- Floor of a driverless carrier's frame; it also sets the places of the upright plates.
- Datum: vehicle centre, x forward, y left. Underside 30 mm above the floor. The wall round it measures 1,286 x 986 inside, corners R93.
- Upright plates with 30 mm tabs. 6 mm thick: beams at y ±215, x -570, -280, 310, 570; cross plates at x -340, -220, 340, y ±100; ribs at x ±340, y ±265, ±425. 10 mm thick: x 417.5, 497.5, y ±100; gussets at x ±125, y ±192.
- Castors sweep 234 mm circles at (470, ±350) and (-510, ±350).
- From below enter two drive units, each with a 200 x 60 wheel at (0, ±400), an 80 mm square motor along y ±270 to x 263, a 162 mm wide fork at (-270, ±365), and a 15 mm thick arm at y ±352.5, which pivots on a pin at x -280 and reaches back to the rear castor.
- A bracket takes M6 screws at (610, ±120).
- Over the middle stands a lift. Its drive hangs 6 mm above the plate, from x -43 to 288, and its bed's four M10 screws at (±95, ±173) are driven from below.
- The frame carries 1,405 kg on concrete, indoors.
- 100 a year.

This plate is mostly a map of where other plates stand, so I have it laser-cut from 6 mm S235. Every tab gets a slot 0.4 mm larger than itself, and the plate then serves as the welding jig. The outline fills the wall, 1,286 x 986 mm with R93 corners.

The castors sweep 234 mm, so their wells are 240, which leaves 3 mm all round. Each drive unit has to go in and come out whole. Its windows for wheel, motor and fork therefore run into one another: 220 x 220 mm for the wheel, 220 x 94 for the motor and 242 x 190 for the fork. The beams beside these openings carry the bending, so the plate can give up that much metal. More windows in the middle give access from below. The bracket's two M6 threads are cut straight into the plate, six pitches deep.

CAD program (build123d, mm):

```python
"""Base plate."""

from build123d import *

LENGTH, WIDTH, CORNER = 1300, 1000, 100
SKIN = 1.5
HOOD_GAP = 2.5  # all round the frame
WALL_T = 3
PLATE_T = 6
INNER = SKIN + HOOD_GAP + WALL_T
INNER_X, INNER_Y = LENGTH / 2 - INNER, WIDTH / 2 - INNER
TAB = 30
SLOT_PLAY = 0.4
BEAM_Y = 212
RIB_X = 337
BEAM_TABS, CROSS_TABS, RIB_TABS = (-570, -280, 310, 570), (-100, 100), (265, 425)
CASTOR_X = 470
CASTOR_Y = 350
REAR_CASTOR_X = -510
CASTOR_WELL = 240
ARM_Y, ARM_T, PIVOT_X = 345, 15, -280
ARM_MID = ARM_Y + ARM_T / 2
CHEEK_T = 10
CHEEK_Y = (320, 400)
FORK_Y = (sum(CHEEK_Y) + CHEEK_T) / 2
FORK_W = 162
PIVOT_PLATE_X = 2 * PIVOT_X + RIB_X + PLATE_T / 2  # as far ahead of the pins as the rear ribs are behind them
ARCH_W = 32
AXLE_PLATES_X = [CASTOR_X + (ARM_T - CHEEK_T) / 2 + ARM_Y - y for y in CHEEK_Y]
BED_HOLES = (190, 346)
SHELF_T = 10
GUSSET_X = 125
GUSSET_FOOT = 40
BRACKET_HOLES = [(610, -120), (610, 120)]
SIDES = (1, -1)
QUARTERS = [(1, 1), (-1, 1), (-1, -1), (1, -1)]


def grid(along, across):
    return [(sx * along / 2, sy * across / 2) for sx, sy in QUARTERS]


def holes(points, diameter):
    """Round holes in the open sketch."""
    with Locations(*points):
        Circle(diameter / 2, mode=Mode.SUBTRACT)


def windows(points, width, height, radius):
    """Openings with round corners in the open sketch."""
    with Locations(*points):
        RectangleRounded(width, height, radius, mode=Mode.SUBTRACT)


def slots(points, width, height):
    """Slots or notches for tabs of that size, in the open sketch."""
    with Locations(*points):
        Rectangle(width + SLOT_PLAY, height + SLOT_PLAY, mode=Mode.SUBTRACT)


CASTORS = [(CASTOR_X if sx > 0 else REAR_CASTOR_X, sy * CASTOR_Y) for sx, sy in QUARTERS]
BEAM_MID, RIB_MID = BEAM_Y + PLATE_T / 2, RIB_X + PLATE_T / 2

with BuildPart() as plate:
    with BuildSketch():
        RectangleRounded(2 * INNER_X, 2 * INNER_Y, CORNER - INNER)
        holes(CASTORS, CASTOR_WELL)
        for side in SIDES:  # a whole rocker goes in from below: wheel with gearbox, motor, fork, arm
            windows([(0, side * 335)], 220, 220, 15)
            windows([(170, side * 272)], 220, 94, 15)
            windows([(PIVOT_X + 75, side * FORK_Y)], 242, FORK_W + 28, 15)
            windows([(-RIB_X - 20, side * ARM_MID)], 100, ARCH_W + 4, 5)
            windows([(215, side * 405)], 150, 110, 15)
        windows([(50, 0)], 500, 280, 20)  # under the lift's drive
        windows([(0, 0)], BED_HOLES[0] + 30, BED_HOLES[1] + 30, 15)  # way to the bed's screws
        windows([(-490, 0)], 250, 370, 30)
        windows([(-277, 0)], 80, 370, 30)
        windows([(378, 0), (sum(AXLE_PLATES_X) / 2, 0), (538, 0)], 44, 370, 20)
        slots([(x, s * BEAM_MID) for x in BEAM_TABS for s in SIDES], TAB, PLATE_T)
        slots([(x, y) for x in (RIB_MID, -RIB_MID, PIVOT_PLATE_X) for y in CROSS_TABS], PLATE_T, TAB)
        slots([(x, y) for x in AXLE_PLATES_X for y in CROSS_TABS], CHEEK_T, TAB)
        slots([point for y in RIB_TABS for point in grid(2 * RIB_MID, 2 * y)], PLATE_T, TAB)
        slots(grid(2 * GUSSET_X, 2 * BEAM_Y - GUSSET_FOOT), SHELF_T, TAB)
        holes(BRACKET_HOLES, 6)
    extrude(amount=PLATE_T)

result = plate.part
```
